On a robot's deck, exposed to irrigation spray, stands a small electronics box. Its cable goes down through the deck beneath it, and no water may follow.

What the seal has to fit, in mm from the box's centre:
- Box underside: flat, 152 x 92, with a round well 44 across in the middle for the plug.
- Four M4 screws come up through the deck into the box at x ±67, y ±37. Their holes must be sealed as well.
- Deck: flat painted sheet. A rubber grommet in its cable hole is 34 across and stands 2.5 high.
- The screws leave a gap of 1 mm between box and deck.
- The seal must not show beyond the box, and must stay in place while the box is fitted.
- 5 to 40 °C, damp.
- 10 a year.

The seal has to fill a 1 mm gap without asking much force of four M4 screws. Soft closed-cell foam 1.5 mm thick, squeezed by a third, does that; through open cells the water would soak. It is self-adhesive, so it stays put during fitting, and it is simply cut from sheet.

The outline is that of the box, 152 x 92 mm with 4 mm corners. The frame is 18 mm wide, which puts the screw holes in its middle. Each 4.5 mm hole then has at least 6.75 mm of foam all round, so water is stopped before it reaches the screw and again before it reaches the cable.

The opening is 116 x 56 mm. It clears the 34 mm grommet by 11 mm at the narrowest place, and the plug's well lies wholly within it. Its corners are rounded to 8 mm, so that the foam doesn't tear there.

CAD program (CadQuery, mm):

```python
"""Interface gasket. Under the lidar's box: it shuts in the deck's hole and the box's screws."""

import cadquery as cq

GASKET = 1.5
CASES = {"Wheel driver": (140, 110, 30), "Main contactor": (60, 80, 65), "Precharge unit": (60, 80, 30), "Fuse block": (60, 90, 40), "Branch fuses": (76, 90, 40), "Safety relay": (45, 100, 90), "Arm controller": (150, 200, 70),
         "Computer": (130, 170, 55), "Arm converter": (75, 200, 45), "Logic converter": (70, 100, 32), "Router": (80, 90, 26), "Lidar interface": (152, 92, 46)}
CLEARANCE = {2: 2.4, 3: 3.4, 4: 4.5, 5: 5.5, 6: 6.6, 8: 9}


def grid(wide, long, at=(0, 0)):
    return [(at[0] + i * wide / 2, at[1] + j * long / 2) for i in (-1, 1) for j in (-1, 1)]


def case_holes(name, at=(0, 0)):
    return grid(CASES[name][0] - 18, CASES[name][1] - 18, at)


def rounded_window(wide, long, radius):
    return cq.Sketch().rect(wide, long).vertices().fillet(radius).reset()


def gasket(outline, opening, screws, thread):
    """A frame of self-adhesive foam, drawn free"""
    window = cq.Workplane("XY").placeSketch(opening).extrude(GASKET)
    return (
        cq.Workplane("XY")
        .placeSketch(outline)
        .extrude(GASKET)
        .cut(window)
        .faces(">Z")
        .workplane(origin=(0, 0, 0))
        .pushPoints(screws)
        .hole(CLEARANCE[thread])
    )


wide, long = CASES["Lidar interface"][:2]

result = gasket(rounded_window(wide, long, 4), rounded_window(wide - 2 * 18, long - 2 * 18, 8), case_holes("Lidar interface"), 4)
```
